Please design the gear that sits on a small servo motor in a robot's elbow and drives the tool's rotation.

Measure from the motor's mounting face. The shaft is 16 mm thick from a shoulder at 4 mm to its end at 36 mm. It has a key 5 mm wide that stands 2 mm proud, and an M5 thread in its end. The driven gear has 40 teeth of module 1.5 and 20° pressure angle. Its axis lies 54 mm from the motor's, and its teeth run from 14 to 24 mm. On that same axis another gear, 63 mm across, turns between 27 and 37 mm and must not be touched.

Peak torque is 12 N m, top speed about 3,200 rpm, with many reversals, in grease. We build 1,500 robots a year with one each.

The centre distance settles the tooth count: 2 × 54 / 1.5 − 40 = 32 teeth. At the 24 mm pitch radius, 12 N m makes 500 N. On a 10 mm face that is about 500 / (10 × 1.5 × 0.365) = 91 MPa at the tooth root, so wear from reversals matters more than strength. Hence 16MnCr5, turned and hobbed, then case-hardened, with the bore ground afterwards.

The toothed rim covers 14 to 24 mm, opposite its partner. A 32 mm hub runs on both sides of it, so the bore grips the shaft over its whole length. Beside the other gear the hub leaves 54 − 31.5 − 16 = 6.5 mm.

The hub ends at 37 mm, 1 mm beyond the shaft. A washer under an M5 screw therefore presses the pinion against the shoulder and not on the shaft's end. The broached keyway clears the key's top by 0.3 mm.

The model, in FreeCAD:

```python
"""J6 pinion."""

import math
import FreeCAD as App
import Part
from FreeCAD import Vector

WRIST_MOTOR = {"shaft": 16, "shoulder": 4, "shaft_end": 36, "key": 5, "key_high": 2}
WRIST_MODULE = 1.5
WRIST_PINION_TEETH = 32
WRIST_FACE = 10
BACKLASH = 0.1
ELBOW_FRONT = 135
GEAR_PLANE = {"J6": 149}


def polar(radius, angle, z=0):
    return Vector(radius * math.cos(math.radians(angle)), radius * math.sin(math.radians(angle)), z)


def tooth_half_angle(module, teeth, radius):
    """Half the angle that a 20 degree involute tooth spans at a radius."""
    pitch, pressure = module * teeth / 2, math.radians(20)
    there = math.acos(min(pitch * math.cos(pressure) / radius, 1))
    return (math.pi * module / 2 - BACKLASH / 2) / (2 * pitch) + math.tan(pressure) - pressure - math.tan(there) + there


def toothed(module, teeth, z):
    """The outline of a spur gear with a tooth on +x; the tips stand 0.3 beyond the blank."""
    pitch = module * teeth / 2
    root, tip = pitch - 1.25 * module, pitch + module + 0.3
    foot = max(root + 0.4 * module, pitch * math.cos(math.radians(20)))
    flank = [(r, math.degrees(tooth_half_angle(module, teeth, max(r, foot)) + 0.2 * module / root * (r == root)))
             for r in (root, foot, (foot + tip) / 2, tip)]
    flanks = [[[polar(r, 360 * k / teeth + side * angle, z) for r, angle in flank] for side in (-1, 1)]
              for k in range(teeth)]
    edges = []
    for k, (right, left) in enumerate(flanks):
        following = flanks[(k + 1) % teeth][0]
        edges += [
            Part.LineSegment(right[0], right[1]).toShape(),
            Part.Arc(right[1], right[2], right[3]).toShape(),
            Part.LineSegment(right[3], left[3]).toShape(),
            Part.Arc(left[3], left[2], left[1]).toShape(),
            Part.LineSegment(left[1], left[0]).toShape(),
            Part.LineSegment(left[0], following[0]).toShape(),
        ]
    return Part.Face(Part.Wire(edges))


def tips(module, teeth):
    return module * (teeth + 2)


axis = "J6"

motor, hub = WRIST_MOTOR, 32
start, seat, face = motor["shoulder"], motor["shaft_end"] + 1, GEAR_PLANE[axis] - ELBOW_FRONT
end = face + WRIST_FACE
chamfer = 0.5

# The half section of the turned piece; each square proud edge is chamfered
bore_radius, hub_radius = motor["shaft"] / 2, hub / 2
tip_radius = tips(WRIST_MODULE, WRIST_PINION_TEETH) / 2
profile = [
    (bore_radius + chamfer, start),
    (hub_radius - chamfer, start),
    (hub_radius, start + chamfer),
    (hub_radius, face),
    (tip_radius - chamfer, face),
    (tip_radius, face + chamfer),
    (tip_radius, end - chamfer),
    (tip_radius - chamfer, end),
    (hub_radius, end),
    (hub_radius, seat - chamfer),
    (hub_radius - chamfer, seat),
    (bore_radius + chamfer, seat),
    (bore_radius, seat - chamfer),
    (bore_radius, start + chamfer),
]
# The section stands in a tooth gap, so that the seam of the revolution splits no tooth
points = [polar(r, 180 / WRIST_PINION_TEETH, z) for r, z in profile]
section = Part.Face(Part.makePolygon(points + points[:1]))
blank = section.revolve(Vector(0, 0, 0), Vector(0, 0, 1), 360)

gear = toothed(WRIST_MODULE, WRIST_PINION_TEETH, start - 1).extrude(Vector(0, 0, seat - start + 2))
pinion = blank.common(gear)

reach = bore_radius + motor["key_high"] + 0.3
keyway = Part.makeBox(reach, motor["key"], seat - start, Vector(0, -motor["key"] / 2, start))

result = pinion.cut(keyway).removeSplitter()
Part.show(result)
```
